- Datum: middle of the hip axes; x across, y rearward, z up. The plate's inner face is at y 20.15.
- Job: back of a small humanoid's torso, carrying servos, controller, switch and lead ties. Dry rooms, 500 a year.
- Shoulder servos: M2 threads at x ±28.5, z 56 and 73, and x ±9.5, z 56.
- Hip servos: M2 threads at x ±35.5, z 24.5; 4 mm screw heads already stand at x ±22.5, z 24.5.
- Battery: 30.5 mm wide, top at z 27.7, withdrawn rearward.
- Controller: holes at x ±23, z 32 and 74, front face y 26.15; USB plug enters from above at y 29.1, 10.6 × 7 mm.
- Switch: worked from above at y 44, z 80, ears ±9.5 mm; 30 N downward.
- Leads: inner ones leave at x ±29.7, z 37; leg leads pass beside them; arm leads arrive at y 42, z 64.5.

Everything here hangs off one flat face, so I fold it from a single 1.5 mm blank of 5052-H32 and let flanges do the reaching.

A 28 mm wide shelf folds back at z 80 for the switch, with a 12 × 8.4 mm window for the USB plug. That window leaves 16 mm of metal. With 30 N at 17.6 mm, the stress is 528 / 6 = 88 MPa, under half the 193 MPa yield.

The bottom is open 34.5 mm wide up to z 29, which clears the battery by 2 mm each side and 1.3 mm above. Holes of 4.5 mm let the existing screw heads through with 0.25 mm to spare all round. The heads therefore don't place the plate; its M2 screws do, in 2.3 mm holes. The controller sits on pressed-in standoffs in 4.2 mm holes.

Two windows pass the inner leads. A slot beside each leaves a 2.7 mm bar to tie the leg leads to. Folded tabs with notched tongues hold the arm leads out at y 42.

The part in CadQuery (millimetres):

```python
"""Rear plate. Carries the shoulder servos, the controller, a shelf for the switch and the ties of all four limbs"""

import cadquery as cq
from math import sqrt

BOTH = (-1, 1)
SHEET, BEND_R = 1.5, 1.5
BEND = SHEET + BEND_R
M2_CLEAR = 2.3
HEAD_CLEAR = 4.5
CLINCH_HOLE = 4.2  # self-clinching M2.5 nuts and standoffs
TIE_SLOT, TIE_PITCH = (3.2, 1.6), 4.4  # for 2.5 mm cable ties
SLIP = 0.15  # play on each side where a folded channel slides over or into another piece
FACE = 18.5
DECK_TO = 20.5
TAIL_HOLE_X = 24.5
TAIL_HOLE_Y = 6.5
SIDE_HOLE_X = (-4.0, 13.0)
SIDE_HOLE_Z = 9.5
SIDE_HOLES = [(x, s * SIDE_HOLE_Z) for x in SIDE_HOLE_X for s in BOTH]
HIP_X = 29.0
SHOULDER_Z = 69.0
PLATE_FROM = DECK_TO + 0.05  # the plate's lower edge, which touches nothing; the screws place the plate
PLATE_Y = FACE + SLIP + SHEET  # inner faces of the torso plates
BRIDGE_Z = 30.5
TORSO_HALF = 39.0
FRAME_X = TORSO_HALF - SHEET
SHOULDER_SERVO_X = FRAME_X - FACE
REAR_PLATE_TOP = 80.0
REAR_PLATE_HALF = 34.0
WINDOW_X, WINDOW_Z, WINDOW, LEG_TIE_X = 29.7, 37.0, (5.4, 9.4), 33.7  # lead windows beside the controller
TIE_TAB_Z, TIE_TAB_W, TIE_TAB_Y, TIE_TONGUE = 64.5, 9.0, 42.0, 7.0
SHELF_Z, SHELF_W, SHELF_Y = 80.0, 28.0, 52.5
SWITCH_Y = 44.0
SWITCH_SLOT = (7.0, 4.0)
SWITCH_SCREWS = [(s * 9.5, 0) for s in BOTH]
PACK_W = 30.5
BAY_HALF = PACK_W / 2 + 2
BOARD_T = 1.6
BOARD_Z = 53.0
BOARD_HOLES = [(sx * 23.0, sz * 21.0) for sx in BOTH for sz in BOTH]
STANDOFF_H = 6.0
BOARD_Y = PLATE_Y + STANDOFF_H
USB_Y = BOARD_Y + BOARD_T + 1.35
USB_HOLE = (12.0, 8.4)


def mirrored(*half):
    """The corners of a right half, followed by those of the left half."""
    return [*half, *((-c[0], *c[1:]) for c in half[::-1] if c[0])]


def bend(centre, radius, sx, sy):
    """The middle of a quarter bend, on the side of its centre given by the signs."""
    reach = radius * sqrt(0.5)
    return centre[0] + sx * reach, centre[1] + sy * reach


def holes(plane, places, d):
    return plane.pushPoints(places).circle(d / 2).extrude(-SHEET)


def windows(plane, places, size, corner=0.75):
    blocks = plane.pushPoints(places).rect(*size).extrude(-SHEET)
    return blocks.edges(cq.selectors.ParallelDirSelector(plane.plane.zDir)).fillet(corner)


HIP_HOLES, PELVIS_HOLES = [[(s * (HIP_X + way * TAIL_HOLE_Y), TAIL_HOLE_X) for s in BOTH] for way in (1, -1)]
SHOULDER_HOLES = [(s * (SHOULDER_SERVO_X + z), SHOULDER_Z - x) for s in BOTH for x, z in SIDE_HOLES if x > 0 or z > 0]

gap, shelf, root, start = BAY_HALF, SHELF_W / 2, SHELF_Z - BEND, PLATE_Y + BEND
waist = WINDOW_Z + 6
tab_end = TIE_TAB_Y - BEND
tab_x = REAR_PLATE_HALF + BEND  # outer face of the tie tabs
tongue_x = tab_x + BEND_R
tip_x = tongue_x + TIE_TONGUE

rear = cq.Workplane("XZ", origin=(0, PLATE_Y, 0))
top = cq.Workplane("XY", origin=(0, 0, SHELF_Z))
tongues = cq.Workplane("XZ", origin=(0, TIE_TAB_Y - SHEET, 0))

# flat plate, corners as (x, z, radius)
corners = mirrored(
    (gap, BRIDGE_Z - 1.5, 1.5), (gap, PLATE_FROM, 1.5),
    (TORSO_HALF, PLATE_FROM, 2), (TORSO_HALF, waist, 3),
    (REAR_PLATE_HALF, waist + 5, 3), (REAR_PLATE_HALF, REAR_PLATE_TOP, 3),
    (shelf + 2, REAR_PLATE_TOP, 1.5), (shelf + 2, root - 1.5, 0.75),
    (shelf, root - 1.5, 0.75), (shelf, root, 0),
)
body = rear.polyline([c[:2] for c in corners]).close().extrude(-SHEET)
for radius in (0.75, 1.5, 2, 3):
    spots = [cq.Vector(x, PLATE_Y + SHEET / 2, z) for x, z, r in corners if r == radius]
    body = (
        body.edges("|Y")
        .filter(lambda e: any((e.Center() - spot).Length < 1e-3 for spot in spots))
        .fillet(radius)
    )

# switch shelf with its bend
switch_shelf = (
    cq.Workplane("YZ")
    .moveTo(PLATE_Y, root)
    .threePointArc(bend((start, root), BEND, -1, 1), (start, SHELF_Z))
    .lineTo(SHELF_Y, SHELF_Z)
    .lineTo(SHELF_Y, SHELF_Z - SHEET)
    .lineTo(start, SHELF_Z - SHEET)
    .threePointArc(bend((start, root), BEND_R, -1, 1), (PLATE_Y + SHEET, root))
    .close()
    .extrude(shelf, both=True)
    .edges("|Z and >Y")
    .fillet(2.0)
)

# tie tab and its tongue
tab = (
    cq.Workplane("XY", origin=(0, 0, TIE_TAB_Z - TIE_TAB_W / 2))
    .moveTo(REAR_PLATE_HALF, PLATE_Y)
    .threePointArc(bend((REAR_PLATE_HALF, start), BEND, 1, -1), (tab_x, start))
    .lineTo(tab_x, tab_end)
    .threePointArc(bend((tongue_x, tab_end), BEND_R, -1, 1), (tongue_x, TIE_TAB_Y - SHEET))
    .lineTo(tip_x, TIE_TAB_Y - SHEET)
    .lineTo(tip_x, TIE_TAB_Y)
    .lineTo(tongue_x, TIE_TAB_Y)
    .threePointArc(bend((tongue_x, tab_end), BEND, -1, 1), (tab_x - SHEET, tab_end))
    .lineTo(tab_x - SHEET, start)
    .threePointArc(bend((REAR_PLATE_HALF, start), BEND_R, 1, -1), (REAR_PLATE_HALF, PLATE_Y + SHEET))
    .close()
    .extrude(TIE_TAB_W)
    .edges("|Y and >X")
    .fillet(0.75)
)
body = body.union(switch_shelf).union(tab).union(tab.mirror("YZ"))

notches = [(s * (tongue_x + TIE_TONGUE / 2), TIE_TAB_Z + way * TIE_TAB_W / 2) for s in BOTH for way in BOTH]

result = (
    body
    .cut(windows(top, [(0, SWITCH_Y)], SWITCH_SLOT))
    .cut(holes(top, [(x, SWITCH_Y) for x, _ in SWITCH_SCREWS], M2_CLEAR))
    .cut(windows(top, [(0, USB_Y)], USB_HOLE, 1.5))
    .cut(windows(tongues, notches, (TIE_SLOT[0], 4)))
    .cut(holes(rear, HIP_HOLES + SHOULDER_HOLES, M2_CLEAR))
    .cut(holes(rear, PELVIS_HOLES, HEAD_CLEAR))
    .cut(holes(rear, [(x, BOARD_Z + z) for x, z in BOARD_HOLES], CLINCH_HOLE))
    .cut(windows(rear, [(s * WINDOW_X, WINDOW_Z) for s in BOTH], WINDOW, 2))
    .cut(windows(rear, [(s * (LEG_TIE_X + TIE_PITCH / 2), WINDOW_Z) for s in BOTH], TIE_SLOT[::-1]))
)
```
